Where a capacitor's vacuum body ends and its drive begins, one part has to join five others. Heights run from the top face of the copper dome below it.

- Dome: a 30 mm hole in a flat top about 34 mm across.
- Bellows: it ends 6.5 mm below the datum in a cuff of 23.92 mm bore, 2 mm long.
- Guide: a 22.03 mm cylinder, held to js7, pressed in from above over 20 mm. Its head rests on this part 14.5 mm up.
- Terminal flange: 1.5 mm thick, bore 27.7 mm, with its underside 3 mm up.
- Drive housing: stands on the flange, with a 27.5 mm register 3 mm deep, then an M27 × 1 thread.
- A forced stop pulls the housing up, and presses the guide's head down, with 450 N.
- It carries 70 A at 13.56 MHz, and its joints to dome and bellows, brazed in an 800 °C furnace, then hold vacuum through a 450 °C bake.
- 3,000 a year.

Every interface is round and on one axis, so this is a turned part. Oxygen-free copper carries the current and the heat, and brazes cleanly to the dome and the bellows.

A 34.5 mm disc, 3 mm thick, lies on the dome and leaves a braze ring nearly 2 mm wide. Below it a 29.95 mm boss fills the hole and reaches down 6.5 mm to the bellows. There a 23.87 mm spigot enters the cuff, with a braze gap of 0.05 mm on the diameter.

Above, a 27.45 mm register centres both flange and housing. Then come a relief groove and 6.5 mm of M27 × 1 thread. Copper leaves the furnace soft, but 450 N over the groove's section, π × 23.8 × 1.8 = 135 mm², is only 3 MPa. The 22 mm bore runs right through and is held to JS7, so that the guide stays 0.01 to 0.05 mm tight.

The part in OpenSCAD (millimetres):

```openscad
// End plate.

$fn = 96;
eps = 0.01;

PLAY = 0.05;  // running fits and braze gaps, taken off the shaft
FINE_DEPTH = 0.7;
FLANGE_T = 1.5;
END_D = 34.5;
END_T = 3;
END_CHAMFER = 0.4;
END_BOSS_D = 30;
END_BOSS_H = 6.5;
SPIGOT_D = 27;  // M27 x 1; its six turns are as strong as the wall under them
SPIGOT_H = 11.5;
SPIGOT_RELIEF = 1.5;
REGISTER_D = 27.5;  // centres the flange and the housing
REGISTER_H = 2;
BELLOWS_BORE = 24;
CUFF_L = 2;  // a cuff at each end is brazed over a spigot
BELLOWS_COPPER = 0.04;  // plated on each face, inside the cuffs too
GUIDE_D = 22;
CUFF_SPIGOT_D = BELLOWS_BORE - 2 * BELLOWS_COPPER - PLAY;

land = END_T + FLANGE_T + REGISTER_H;

// What a grooving tool takes from a shaft, from z upward.
module groove(root, width, z) {
    translate([0, 0, z])
        linear_extrude(width)
            difference() {
                circle(r = root);
                circle(d = root);
            }
}

module end_disc() {
    cylinder(h = END_CHAMFER, r1 = END_D / 2 - END_CHAMFER, r2 = END_D / 2);
    translate([0, 0, END_CHAMFER])
        cylinder(h = END_T - END_CHAMFER, d = END_D);
}

module spigot() {
    top = END_T + SPIGOT_H;
    cylinder(h = top - FINE_DEPTH, d = SPIGOT_D);
    translate([0, 0, top - FINE_DEPTH])
        cylinder(h = FINE_DEPTH, r1 = SPIGOT_D / 2, r2 = SPIGOT_D / 2 - FINE_DEPTH);
}

difference() {
    union() {
        end_disc();
        cylinder(h = land, d = REGISTER_D - PLAY);
        spigot();
        translate([0, 0, -END_BOSS_H])
            cylinder(h = END_BOSS_H + END_T / 2, d = END_BOSS_D - PLAY);
        translate([0, 0, -END_BOSS_H - CUFF_L])
            cylinder(h = END_BOSS_H + CUFF_L + END_T / 2, d = CUFF_SPIGOT_D);
    }
    groove(SPIGOT_D - 2 * FINE_DEPTH, SPIGOT_RELIEF, land);
    translate([0, 0, -END_BOSS_H - CUFF_L - eps])
        cylinder(h = END_BOSS_H + CUFF_L + END_T + SPIGOT_H + 2 * eps, d = GUIDE_D);
}
```
